The left wheel of a 3.7 kg robot hangs on a swinging arm that also houses its gears. Design the arm's main half; a cover with the outer pivot closes it.

Datum: motor axis on the motor's face; X towards the wheel, Z outward.

- Motor: 24.4 across, behind Z 0; nose 6.4; two M3 screws 17 apart, across X.
- Pivot: the motor axis. A split bearing of 29.4 bore lies at Z −3.1 to −0.4.
- Gear pins, 2.5 mm: X 11.5, 26.5, 46.5. Gears fill Z 2.5 to 12.5 (from 4.7 at the axle) and reach 8.4, 11.5, 15.8 and 17.4 mm from the pins and axle.
- Axle: 5 mm at X 69.7, in two bushes 5 × 8 × 5. The wheel's middle is at Z −11. Round the axle, radius 6.9 is free down to Z −8.5; elsewhere the wheel starts at Z −1.3.
- Spring: hooks on 23 mm from the pivot, 125.5° anticlockwise from X, at Z 7; pulls 40 N.
- Load: 37 N at the tyre; at peak torque the last gear adds 36 N, at Z 9.9.
- 300,000 a year.

Since the pivot is the motor's axis, a sleeve round the motor can be the journal: 29 mm outside, 24.8 inside, 7 long. The motor then only turns in place as the wheel drops, and its leads barely move.

The case follows the gears, with a 2.2 mm floor, 1.8 mm walls and 12.8 mm of depth. Four bosses take the cover's screws. The outer two stand at X 57, over 0.4 mm from the last gear's teeth; at X 57.5 only 0.14 mm would be left, and the axle's play and the swelling of that nylon gear would use this up. The cover's designer is asked to move its two holes from X 57.5 to 57 as well, and the right arm's designer to move that arm's bosses, since both arms take the same cover.

The wheel overhangs, so the bushes are spread as far as the room allows, from Z −8.3 to 4.5, with centres 7.8 mm apart. The nearer one carries 37 × 13 / 7.8 = 62 N, and up to 62 + 36 × 7.9 / 7.8 = 98 N with the gear's push, or 4 MPa on 5 × 5 mm. Their bores taper with the draft, from 0.09 under size at the bottom, for a press fit, to full size at the chamfered mouths.

A horn on the case reaches the spring, whose hook lies in a notch under the horn's head and can't slip off. PC-ABS is tougher than plain ABS under knocks from the wheel. The mould needs no slides: its core reaches up under the horn's head. Under the head, the horn's end face therefore leans 0.6° the other way than the horn's sides; if it leaned as they do, it would be undercut by 0.05 mm over 5 mm.

The part in FreeCAD (millimetres):

```python
"""Left gear arm."""

import math
import FreeCAD as App
import Part
from FreeCAD import Vector

THIN = 1.8
DRAFT = 1.0
RIB_DRAFT = 0.6
LEAD_IN = 0.3
CLEAR = 3.3
SMALL_BOSS = 4.8
SMALL_PILOT = 1.7
ARM_ANGLE = 35.5
WHEEL_STAGES = [(0.5, 14, 32), (0.6, 13, 37), (0.8, 12, 38), (0.8, 16, 42)]  # module, pinion, wheel: 54 to 1
ARM_WALL = 2.2
ARM_DEPTH = 12.8
ARM_RADII = (14.5, 14.5, 14.5, 18.6, 20)  # round each shaft, from the motor to the axle
ARM_SCREWS = [(14, 11), (14, -11), (57, 15.8), (57, -15.8)]  # the outer two clear the last gear by over 0.4
GEAR_PIN = 2.5
SLEEVE_D = 29
HORN_R = 23
HORN_ANGLE = 90 + ARM_ANGLE
HORN_HALF, HORN_W, HORN_NECK = 3.5, 9, 4  # the spring's hook lies in a notch under the horn's head
AXLE_D, AXLE_BUSH, BUSH_Z = 5, (8, 5), (-8.3, -0.5)
WHEEL_MOTOR = (24.4, 30.8, 17, 3)
WHEEL_NOSE = (6.4, 1.6, 2)
SIDES = (1, -1)


def sin(angle):
    return math.sin(math.radians(angle))


def cos(angle):
    return math.cos(math.radians(angle))


def polar(r, angle, about=(0, 0)):
    return about[0] + r * cos(angle), about[1] + r * sin(angle)


def shafts(stages):
    """Where the shafts of a gear train stand along its line, from the motor."""
    return [sum(m * (a + b) / 2 for m, a, b in stages[:k]) for k in range(len(stages) + 1)]


ARM_SHAFTS = shafts(WHEEL_STAGES)
ARM_L = ARM_SHAFTS[-1]


def poly(points, grow=0):
    """A closed outline with each of its sides moved out by grow."""
    area = sum(a.x * b.y - b.x * a.y for a, b in zip(points, points[1:] + points[:1]))
    if area < 0:
        points = points[::-1]
    normals = []
    for a, b in zip(points, points[1:] + points[:1]):
        normals.append(Vector(b.y - a.y, a.x - b.x, 0).normalize())
    corners = []
    for k, point in enumerate(points):
        before, after = normals[k - 1], normals[k]
        corners.append(point + (before + after) * (grow / (1 + before.dot(after))))
    return Part.makePolygon(corners + corners[:1])


def prism(plan, start, end, draft=DRAFT, at=None):
    """The plan drawn out along Z. Its sides lean in by the draft towards end, and it has its true size at `at` (or at start).
    plan(grow) gives the outline, larger by grow all round."""
    at = start if at is None else at
    lean = math.copysign(math.tan(math.radians(draft)), end - start)
    wires = []
    for z in sorted((start, end)):
        wire = plan((at - z) * lean)
        wire.translate(Vector(0, 0, z))
        wires.append(wire)
    return Part.makeLoft(wires, True, True)


def posts(d, start, end, places=((0, 0),), draft=RIB_DRAFT, at=None):
    """Round bosses, d across at their tips (or at `at`)."""
    at = end if at is None else at
    lean = math.copysign(math.tan(math.radians(draft)), end - start)
    cones = []
    for x, y in places:
        base = Vector(x, y, start)
        cone = Part.makeCone(d / 2 + (at - start) * lean, d / 2 + (at - end) * lean, abs(end - start), base, Vector(0, 0, end - start))
        # the seam of a screw boss lies inside the arm's wall
        cone.rotate(base, Vector(0, 0, 1), math.copysign(90, y))
        cones.append(cone)
    return cones


def holes(d, start, end, places=((0, 0),)):
    return [Part.makeCylinder(d / 2, end - start, Vector(x, y, start)) for x, y in places]


def lead_ins(d, mouth, way, places=((0, 0),)):
    """Chamfers the mouths of holes that go in along way (1 or -1)."""
    return posts(d, mouth, mouth + way * LEAD_IN, places, 45)


def arm_plan(grow=0):
    (s0, _, s2, s3, s4), (r0, _, r2, r3, r4) = ARM_SHAFTS, [r + grow for r in ARM_RADII]
    # the directions in which the tangents touch the circles
    t0 = math.degrees(math.acos((r0 - r2) / (s2 - s0)))
    t1 = math.degrees(math.acos((r2 - r3) / (s3 - s2)))
    t2 = math.degrees(math.acos((r3 - r4) / (s4 - s3)))
    upper = [
        polar(r4, t2, (s4, 0)),
        polar(r3, t2, (s3, 0)),
        polar(r3, (t1 + t2) / 2, (s3, 0)),
        polar(r3, t1, (s3, 0)),
        polar(r2 / cos((t1 - t0) / 2), (t0 + t1) / 2, (s2, 0)),
        polar(r0, t0, (s0, 0)),
    ]
    a, b, c, d, e, f = [Vector(x, y, 0) for x, y in upper]
    la, lb, lc, ld, le, lf = [Vector(x, -y, 0) for x, y in upper]
    curves = [
        Part.Arc(la, Vector(s4 + r4, 0, 0), a),
        Part.LineSegment(a, b),
        Part.Arc(b, c, d),
        Part.LineSegment(d, e),
        Part.LineSegment(e, f),
        Part.Arc(f, Vector(s0 - r0, 0, 0), lf),
        Part.LineSegment(lf, le),
        Part.LineSegment(le, ld),
        Part.Arc(ld, lc, lb),
        Part.LineSegment(lb, la),
    ]
    return Part.Wire([curve.toShape() for curve in curves])


def motor_holes(motor, at=(0, 0), across=90):
    return [polar(s * motor[2] / 2, across, at) for s in SIDES]


def horn_plan(side, *points):
    turn = App.Rotation(Vector(0, 0, 1), -side * HORN_ANGLE)
    corners = [turn.multVec(Vector(r, side * back, 0)) for r, back in points]
    return lambda grow: poly(corners, grow)


def horn_head(side):
    root, notch = HORN_R - 2.7, HORN_HALF - HORN_NECK
    return horn_plan(side, (root, HORN_HALF), (HORN_R + 3.3, HORN_HALF), (HORN_R + 2.6, notch - 2), (HORN_R + 1, notch - 2), (HORN_R + 0.6, notch), (HORN_R - 0.6, notch), (root, notch - 2))


side = -1

axle, shoulder = [(ARM_L, 0)], HORN_R - 1.7
arm = prism(arm_plan, 0, ARM_DEPTH, RIB_DRAFT)
horn = horn_plan(side, (0, HORN_HALF), (shoulder, HORN_HALF), (shoulder, -HORN_HALF), (0, -HORN_HALF - 1.5))
arm = arm.fuse(prism(horn, 0, HORN_W, RIB_DRAFT, HORN_W / 2)).removeSplitter()
# under the head the horn's end leans the other way, for the core that draws out towards -Z
under = horn_plan(side, (shoulder - 0.1, HORN_HALF + 1), (HORN_R, HORN_HALF + 1), (HORN_R, -HORN_HALF - 1), (shoulder - 0.1, -HORN_HALF - 1))
arm = arm.cut(prism(under, 0, HORN_W - HORN_NECK, RIB_DRAFT))
arm = arm.fuse(prism(horn_head(side), HORN_W - HORN_NECK, HORN_W, RIB_DRAFT)).removeSplitter()
pocket = horn_plan(side, (15, 1.4), (shoulder - 2, 1.4), (shoulder - 2, -1.5), (15, -1.8))
arm = arm.cut(prism(pocket, HORN_W, ARM_WALL))
arm = arm.cut(prism(lambda grow: arm_plan(grow - THIN), ARM_DEPTH, ARM_WALL, RIB_DRAFT))
arm = arm.fuse(posts(SMALL_BOSS, ARM_WALL, ARM_DEPTH, ARM_SCREWS)).removeSplitter()
arm = arm.fuse(posts(SLEEVE_D, 0, -7, at=0)).removeSplitter()
arm = arm.cut(posts(WHEEL_MOTOR[0] + 0.4, -7, 0))
arm = arm.fuse(posts(AXLE_BUSH[0] + 3.4, 0, BUSH_Z[0], axle)).removeSplitter()
arm = arm.fuse(posts(AXLE_BUSH[0] + 3.4, ARM_WALL, BUSH_Z[1] + AXLE_BUSH[1], axle)).removeSplitter()
arm = arm.cut(holes(AXLE_D + 1, BUSH_Z[0], ARM_DEPTH, axle))
arm = arm.cut(posts(AXLE_BUSH[0] - 0.09, BUSH_Z[0], BUSH_Z[0] + AXLE_BUSH[1], axle))
arm = arm.cut(posts(AXLE_BUSH[0] - 0.09, BUSH_Z[1] + AXLE_BUSH[1], BUSH_Z[1], axle))
arm = arm.cut(holes(WHEEL_NOSE[0] + 0.2, 0, ARM_WALL))
arm = arm.cut(holes(CLEAR, 0, ARM_WALL, motor_holes(WHEEL_MOTOR)))
arm = arm.cut(holes(GEAR_PIN - 0.02, 0, ARM_WALL, [(s, 0) for s in ARM_SHAFTS[1:4]]))
arm = arm.cut(posts(SMALL_PILOT - 0.1, ARM_DEPTH, ARM_WALL, ARM_SCREWS))
arm = arm.cut(lead_ins(AXLE_BUSH[0], BUSH_Z[0], 1, axle))
arm = arm.cut(lead_ins(AXLE_BUSH[0], BUSH_Z[1] + AXLE_BUSH[1], -1, axle))

result = arm.removeSplitter()
Part.show(result)
```
